Background: a robot's base motor stands beside a hollow shaft and turns it through one pair of gears. This is the gear on the hollow shaft. The pinion, on a 14 mm motor shaft, will be cut to match it.

Requirements:
- Centre distance 46.25 mm, held within 0.08 mm by the housing, with no adjustment.
- Reduction between 1.6 and 1.7.
- Seat on the shaft: 42 mm diameter, 10 mm long between a 46 mm shoulder and a retaining ring. A 6 mm wide key stands 2.6 mm above the shaft.
- At assembly the gear passes through an 84 mm bore.
- Peak torque 6.3 N·m in both directions, up to 3,600 rpm, in grease.
- Play in the mesh shows at the robot's tool, so it should be small.
- 1,000 a year.

Module 1.25 fits the centre distance exactly with 74 teeth in all. Split into 46 and 28 they give 1.643. The gear is then 60 mm across and passes the 84 mm bore easily.

The large shaft is the tight spot. Between the bottom of the keyway and the roots of the teeth 3.4 mm of steel remain, nearly three modules.

The teeth carry 6.3 / 0.02875 = 220 N over the full 10 mm of the seat. That is little, but the pair reverses constantly at speed, so wear decides the material: 16MnCr5, hobbed and case-hardened.

This gear is thinned for 0.04 mm of backlash. With as much on the pinion, the pair's 0.08 mm is used up when the centres close by 0.08 / (2 × tan 20°) = 0.11 mm. The housing may take 0.08 of that, the play of the two bores on their shafts 0.02, and the runout of the hardened teeth, at 0.05 mm a gear, another 0.05. That is 0.15 mm in all, so the pair could bind. The pinion must therefore be thinned by 0.08 mm instead of 0.04. The pair then has 0.12 mm, which lasts until the centres close by 0.16 mm, and costs 0.04 mm more play at the teeth. This gear stays as drawn.

CAD program (build123d, mm):

```python
"""J1 gear."""

import math
from dataclasses import dataclass
from itertools import groupby
from build123d import *

UP = (0, 0, 1)


def spun(profile, at=(0, 0, 0), out=UP):
    """A round body from (diameter, distance along out) pairs; its ends are closed to the axis."""
    points = [(0, profile[0][1]), *((d / 2, h) for d, h in profile if d), (0, profile[-1][1])]
    body = Solid.revolve(Face(Wire.make_polygon([(r, 0, h) for r, h in points])), 360, Axis.Z)
    return body.moved(Plane(at, z_dir=out).location)


def hoop(profile):
    """A ring round Z from the (diameter, z) corners of its section."""
    return Solid.revolve(Face(Wire.make_polygon([(d / 2, 0, z) for d, z in profile])), 360, Axis.Z)


def rod(d, start, end, at=(0, 0, 0), out=UP):
    return spun([(d, start), (d, end)], at, out)


@dataclass
class Round:
    """A turned shape along Z. outside and inside: its start, then (diameter, up to) for each step; grooves, recesses: (root diameter, from, width), outside and inside;
    journal, land, hub: which outside steps are ground, for a bearing, a seal's lip and a pulley."""

    outside: list
    inside: list = ()
    grooves: list = ()
    recesses: list = ()
    edge: float = 0.3
    journal: int = 0
    land: int = 0
    hub: int = 0

    def profile(self, inner=False):
        """Its (diameter, z) corners in rising z, with the outer edges chamfered."""
        z, *steps = self.inside if inner else self.outside
        way, sizes, points = -1 if inner else 1, [d for d, _ in steps], []
        for (d, to), before, after in zip(steps, [None, *sizes], [*sizes[1:], None]):
            first, last = (self.edge * (n is None or way * (d - n) > 2 * self.edge + 0.2) * bool(d) for n in (before, after))
            points += [(d - 2 * way * first, z), *[(d, z + first)] * bool(first), *[(d, to - last)] * bool(last), (d - 2 * way * last, to)]
            z = to
        return points

    def solid(self):
        body = spun(self.profile())
        for hollow, points in groupby(self.profile(True) if self.inside else [], lambda p: p[0] > 0):
            if hollow:
                body -= spun(list(points))
        for root, z, wide in self.grooves:
            body -= hoop([(root, z), (root + 8, z), (root + 8, z + wide), (root, z + wide)])
        for root, z, wide in self.recesses:
            body -= rod(root, z, z + wide)
        return body


KEYS = {8: (2, 1.2, 1.0), 12: (4, 2.5, 1.8), 14: (5, 3, 2.3), 22: (4, 1.5, 1.8), 42: (6, 2.5, 2.8)}  # by shaft: width, depth in the shaft, depth in the hub; DIN 6885, but smaller on the hollow shafts of 22 and 42
J1_MODULE = 1.25
J1_TEETH = 46
J1_GEAR_WIDE = 10
J1_NOSE_D = 42
GEAR_BACKLASH = 0.04
J1_GEAR = Round([0, (J1_MODULE * (J1_TEETH + 2), J1_GEAR_WIDE)], [0, (J1_NOSE_D + 0.02, J1_GEAR_WIDE)])


def keyway(bore, start, end):
    wide, _, deep = KEYS[bore]
    return Solid.make_box(bore / 2 + deep, wide + 0.02, end - start, Plane((0, -wide / 2 - 0.01, start)))


def tooth_gap(module, teeth, backlash):
    """Half of one gap between involute teeth, as (radius, angle from its middle), from the root outward."""
    pitch_r, angle = module * teeth / 2, math.radians(20)
    base_r, root_r, tip_r = pitch_r * math.cos(angle), pitch_r - 1.25 * module, pitch_r + 1.2 * module
    involute = lambda r: math.tan(a := math.acos(min(base_r / r, 1))) - a
    half = lambda r: (math.pi * module / 2 + backlash) / (2 * pitch_r) + involute(r) - involute(pitch_r)
    start = max(base_r, root_r + 0.3 * module)
    return [(root_r, half(start) - 0.2 * module / root_r), *((r, half(r)) for r in (start + (tip_r - start) * k / 4 for k in range(5)))]


blank = J1_GEAR
teeth = J1_TEETH
start = 0
end = J1_GEAR_WIDE
bore = J1_NOSE_D

flanks = [[(r * math.cos(a), side * r * math.sin(a), start - 0.5) for r, a in tooth_gap(J1_MODULE, teeth, GEAR_BACKLASH)] for side in (1, -1)]
edges = [*(Edge.make_spline([Vector(p) for p in f[1:]]) for f in flanks), *(Edge.make_line(f[0], f[1]) for f in flanks), *(Edge.make_line(flanks[0][k], flanks[1][k]) for k in (0, -1))]
gap = Solid.extrude(Face(Wire(edges)), (0, 0, end - start + 1))
with BuildPart() as gear:
    add(blank.solid())
    add([gap.rotate(Axis.Z, 360 * (k + 0.5) / teeth) for k in range(teeth)], mode=Mode.SUBTRACT)
    add(keyway(bore, -1, end + 1), mode=Mode.SUBTRACT)

result = gear.part
```
